Behind its inlet a robot vacuum drags a dry cloth, 70 × 108 and 2 mm thick, which needs a carrier that presses it on the floor with 0.2 to 0.5 N in all and lets it rise 3 mm over bumps. From the robot's centre and the floor, the cloth spans x −12 to −82 and y ±54 with R3 front and R28 rear corners, and will be sewn to the carrier; the robot's flat underside is 6.2 up and has two hook patches, 25 × 25 × 1, at x −30, y ±30, which grip 1 mm loop patches sewn on the carrier. The owner peels it off for washing, and 100,000 a year are wanted.

A light, even pressure asks for a soft spring, and the cheapest is one moulded into the plate. I use PP, which flexes without cracking, can be sewn through at 1 mm and stands washing.

The plate stays 1 mm inside the cloth's edge. Two square pads, 22 mm, are cut free by slots of 2.5 and take the loop patches. Each hangs on a leaf 5 wide and 1 thick that climbs 2.2 mm over a length of 26. The pads are moulded 1 mm higher than the patches allow, so fitting the mop preloads the leaves.

The slots free each leaf over 30.5 mm, so with both ends held level the pair would give 2 × 1300 × 5 × 1³ / 30.5³ = 0.46 N/mm. The plate gives way too, so I count on about 0.35, or some 0.35 N at 1 mm, and the plate's own 5.5 g add 0.05 N on the floor: 0.4 N when new. That is to be tested. PP that is held bent loses about half its force within weeks, which leaves some 0.23 N, where 0.2 is needed. Pads that stood only 0.6 mm too high would end at some 0.16 N.

The plate has 3.2 mm to rise, but only while its openings, 27 wide, pass round the hook patches. The owner fits the mop by hand, and with patches of 25 mm, a plate more than 1 mm astray would strike one after 2.2 mm. I have therefore asked the base's designer for hook patches of 20 × 20, which allow 3.5 mm.

Right under a pad the cloth has less room. Patches and pad reach down to 6.2 − 3 = 3.2 mm from the floor, so the 2 mm cloth meets the pad after 1.2 mm, and from there a bump can only squeeze it. No form of this plate gives 3 mm there, as the two patches alone leave 2.2. The lead engineer must choose: accept this, or have the cloth cut out under pads and leaves, which clears a 3 mm bump by 0.2 but costs wiping surface.

The mould halves meet in the slots, so no slide is needed.

The part in CadQuery (millimetres):

```python
"""Mop backing. A plate sewn on the cloth. It hangs from the hook patches on two leaf springs, which are moulded 1 higher than they sit. It is drawn as moulded: x and y run from the robot's centre, z from the plate's underside, which lies on the cloth, 2 above the floor."""

import cadquery as cq

UNDERSIDE = 6.2
MOP_FRONT, MOP_REAR, MOP_HALF, MOP_T, MOP_CORNER = -12, -82, 54, 2, 28
LOOP_PATCH = 22
PATCH_T = 1
PATCH_AT = (-30, 30)
BACKING_T, BACKING_INSET, SLOT_W, SPRING_W, SPRING_L, SPRING_PRELOAD = 1, 1, 2.5, 5, 26, 1  # PP held bent loses half the preload's force
BACKING_Z, SPRING_NECK = MOP_T - SPRING_PRELOAD, PATCH_AT[0] - LOOP_PATCH / 2 - SLOT_W
SPRING_RISE, SPRING_ROOT = UNDERSIDE - 2 * PATCH_T - BACKING_T - BACKING_Z, SPRING_NECK - SPRING_L
SIDES = (1, -1)


def mop_plate(grow):
    front, rear, half = MOP_FRONT + grow, MOP_REAR - grow, MOP_HALF + grow
    return (
        cq.Workplane("XY")
        .center((front + rear) / 2, 0)
        .rect(front - rear, 2 * half)
        .extrude(BACKING_T)
        .edges("|Z and <X")
        .fillet(MOP_CORNER + grow)
        .edges("|Z and >X")
        .fillet(3 + grow)
    )


def spring_line(z):
    """A spring of the mop's backing from the side, z over its underside: level at its root, sloping, and level again in its pad."""
    return [(MOP_REAR, z), (SPRING_ROOT, z), (SPRING_NECK, SPRING_RISE + z), (MOP_FRONT, SPRING_RISE + z)]


def spring_outline(grow, side):
    (x, y), root, square, arm = PATCH_AT, SPRING_ROOT - 2, LOOP_PATCH / 2 + grow, SPRING_W / 2 + grow
    half = [(root, arm), (x - square, arm), (x - square, square), (x + square, square)]
    return cq.Workplane("XY", origin=(0, side * y, 0)).polyline([*[(u, -v) for u, v in half], *half[::-1]]).close()


leaf = (
    cq.Workplane("XZ")
    .polyline([*spring_line(0), *spring_line(BACKING_T)[::-1]])
    .close()
    .extrude(MOP_HALF, both=True)
)

backing = mop_plate(-BACKING_INSET)
for s in SIDES:
    spring = spring_outline(0, s).extrude(SPRING_RISE + BACKING_T).intersect(leaf)
    backing = backing.cut(spring_outline(SLOT_W, s).extrude(BACKING_T)).union(spring)

result = backing
```
